- Carries the servo motor that rolls a robot's forearm by a toothed belt, and closes the rear of the belt housing.
- Datum: the forearm's axis, seen from behind, y up.
- Housing: M5 threads at radius 81 (20°, 62°, 150°) and radius 74 (-3°, -45°, -90°, -135°, -177°), round an opening of radius 67, or 74 above y = 18. A 1 mm gasket lies on it. Below y = -15 a wall stands at radius 87.5.
- Motor: 1.7 kg, axis at (-13.5, 47.1), pilot Ø50, four M5 threads on Ø70, at 45° to the upright.
- The motor must move 4 mm down to take the belt and 2 mm up to tension it, with 140 N.
- With the motor in, a hand must reach the driven pulley, Ø56, on the axis. Cables leave there too, through a removable cover.
- 400 a year.

One plate has to hold the motor, slide and give access. I cut it from 5 mm S235. That is thick enough to sink the M5 motor screws from the belt side, 2.9 mm deep, and to thread M4 for the cover.

The whole plate slides, so the motor needs no slots of its own. Five upright slots, 5.5 wide with 6 mm between end centres, give 4 mm down and 2 up. With the plate fully up, a slot of that length at -90° would reach 1.75 mm into the housing's opening and let dirt in to the belt, and those at -45° and -135° would clear it by only 0.1 mm. So these three are shorter at the top, with 3 mm between end centres, for 1 mm down and 2 up, and stay at least 1.25 mm outside the opening. Their screws go in once the belt is tight; until then the other five hold the plate. Below y = -10 the edge has a radius of 82, which still clears the wall at 87.5 with the plate fully down. Above, it grows to 91 to cover the wider opening; fully down, this part ends 1 mm above the wall.

The hatch is a round of radius 50 cut off at y = 8. It bares most of the driven pulley and leaves about 14 mm of steel below the motor's Ø50.4 hole. Five M4 threads at radius 57 take the cover. Laser cutting makes the outline, hatch and slots at once; the countersinks and threads follow.

The part in FreeCAD (millimetres):

```python
"""J4 motor plate."""

import math
import FreeCAD as App
import Part
from FreeCAD import Vector

DRUM_R = 92
J4_CENTRES = 49
J4_MOTOR_ANGLE = 74
J4_PLATE_T = 5
J4_PLATE_R = 82
J4_SLIDE, PLATE_TRAVEL = 4, 2  # how far the plate slides down to take the belt, and up to tension it
LOW_SLIDE = 1  # down, in the three lowest slots: longer ones would reach the housing's opening, so their screws go in once the belt is tight
CLEARANCE = {3: 3.4, 4: 4.5, 5: 5.5, 6: 6.6, 8: 9, 10: 11, 12: 13.5, 16: 18}

SERVO_60_PILOT, SERVO_60_PCD = 50, 70
Z = Vector(0, 0, 1)


def polar(r, angle):
    return r * math.cos(math.radians(angle)), r * math.sin(math.radians(angle))


def ring(count, pcd):
    """The spots of a bolt circle, which begins half a pitch from the plane's x."""
    return [polar(pcd / 2, 180 / count + k * 360 / count) for k in range(count)]


def about(centre, spots):
    return [(centre[0] + u, centre[1] + v) for u, v in spots]


def line(a, b):
    return Part.LineSegment(Vector(*a), Vector(*b)).toShape()


def arc(a, b, c):
    return Part.Arc(Vector(*a), Vector(*b), Vector(*c)).toShape()


def prism(edges):
    """A closed profile, extruded through the plate."""
    return Part.Face(Part.Wire(edges)).extrude(Z * J4_PLATE_T)


def slot(x, y, length, width):
    """An upright slot, its length taken between the centres of its ends."""
    r, low, high = width / 2, y - length / 2, y + length / 2
    return prism([
        line((x + r, low), (x + r, high)),
        arc((x + r, high), (x, high + r), (x - r, high)),
        line((x - r, high), (x - r, low)),
        arc((x - r, low), (x, low - r), (x + r, low)),
    ])


def countersunk(x, y, d, countersink):
    """A through hole, countersunk from below."""
    r, sink = d / 2, countersink / 2
    profile = Part.makePolygon([
        Vector(0, 0, 0),
        Vector(sink, 0, 0),
        Vector(r, 0, sink - r),
        Vector(r, 0, J4_PLATE_T),
        Vector(0, 0, J4_PLATE_T),
        Vector(0, 0, 0),
    ])
    hole = Part.Face(profile).revolve(Vector(0, 0, 0), Z, 360)
    return hole.translated(Vector(x, y, 0))


J4_MOTOR_SPOT = polar(J4_CENTRES, 180 - J4_MOTOR_ANGLE)
J4_PLATE_SPOTS = [polar(81, a) for a in (20, 62, 150)] + [polar(74, a) for a in (-3, -45, -90, -135, -177)]
J4_PLATE_WAIST = -10
HATCH = (50, 8)
J4_COVER_SPOTS = [polar(57, a) for a in (5, -45, -90, -135, 175)]


def cut_round(r, top, fillet=4):
    """A round with its top cut off."""
    cy = top - fillet
    cx = math.sqrt((r - fillet) ** 2 - cy ** 2)
    start = math.degrees(math.atan2(cy, cx))
    ex, ey = polar(r, start)
    u, v = polar(fillet, (start + 90) / 2)
    return prism([
        arc((-ex, ey), (0, -r), (ex, ey)),
        arc((ex, ey), (cx + u, cy + v), (cx, top)),
        line((cx, top), (-cx, top)),
        arc((-cx, top), (-cx - u, cy + v), (-ex, ey)),
    ])


def j4_plate_outline():
    upper, lower, y = DRUM_R - 1, J4_PLATE_R, J4_PLATE_WAIST
    x_upper = math.sqrt(upper ** 2 - y ** 2)
    x_lower = math.sqrt(lower ** 2 - y ** 2)
    return [
        arc((x_upper, y), (0, upper), (-x_upper, y)),
        line((-x_upper, y), (-x_lower, y)),
        arc((-x_lower, y), (0, -lower), (x_lower, y)),
        line((x_lower, y), (x_upper, y)),
    ]


cuts = [
    Part.makeCylinder((SERVO_60_PILOT + 0.4) / 2, J4_PLATE_T, Vector(*J4_MOTOR_SPOT)),
    cut_round(*HATCH),
]
for down, spots in ((J4_SLIDE, J4_PLATE_SPOTS[:4] + J4_PLATE_SPOTS[7:]), (LOW_SLIDE, J4_PLATE_SPOTS[4:7])):
    for x, y in about((0, (down - PLATE_TRAVEL) / 2), spots):
        cuts.append(slot(x, y, down + PLATE_TRAVEL, CLEARANCE[5]))

# motor screws
for x, y in about(J4_MOTOR_SPOT, ring(4, SERVO_60_PCD)):
    cuts.append(countersunk(x, y, CLEARANCE[5], 11.3))

# cover screws
for x, y in J4_COVER_SPOTS:
    cuts.append(Part.makeCylinder(4 / 2, J4_PLATE_T, Vector(x, y, 0)))

plate = prism(j4_plate_outline()).cut(cuts)

result = plate
Part.show(result)
```
